Two power connectors meet face to face when a battery slides into an outdoor machine, and water must not bridge their poles. Your part fills the gap between them.

With the battery home, the faces are 2 mm apart. Each is 16 mm wide and 7 mm high. Two 3.5 mm pins cross the gap, 7.2 mm apart, centred on the face. Their sockets, on the battery side, widen to 4.5 mm at the face to lead them in. They carry up to 55 V and 25 A. The part stays on the pin side when the battery comes out, and mustn't push back hard, because only a small plunger holds the battery.

Rain, -10 to 45 °C, many battery changes. 200 a year.

It has to close the gap with little force, so I use closed-cell foam: soft, and it doesn't soak up water. The sheet is 3 mm thick and squeezed to 2 mm. A third of its thickness gives it enough spring to follow a connector that sits slightly askew.

The outline repeats the connectors' face, 16 × 7 mm with 1 mm corners, so the whole face is covered and nothing sticks out to catch when the battery slides.

The pin holes are 3.6 mm, only 0.05 mm round each pin, and the squeeze closes the foam onto them. Between the holes 3.6 mm of foam remain. Above and below them it is 1.7 mm. The sockets' 4.5 mm mouths take some of that away on the battery side: there the foam presses on 2.7 mm between the poles, which keeps water from joining them, and on 1.25 mm above and below.

It is cut from sheet with a simple die, and adhesive holds it on the pin side.

The part in build123d (millimetres):

```python
"""Plug seal."""

from functools import cache
from build123d import *

PLUG_SEAL_T = 3
PLUG_W = 16
PLUG_T = 7
PLUG_PIN = 3.5
POLE = 3.6


def plug_seal_outline():
    with BuildSketch() as sketch:
        RectangleRounded(PLUG_W, PLUG_T, 1)
        with GridLocations(2 * POLE, 0, 2, 1):
            Circle(PLUG_PIN / 2 + 0.05, mode=Mode.SUBTRACT)
    return sketch.sketch


@cache
def make_plug_seal():
    with BuildPart() as seal:
        extrude(plug_seal_outline(), PLUG_SEAL_T)
    return seal.part


result = make_plug_seal()
```
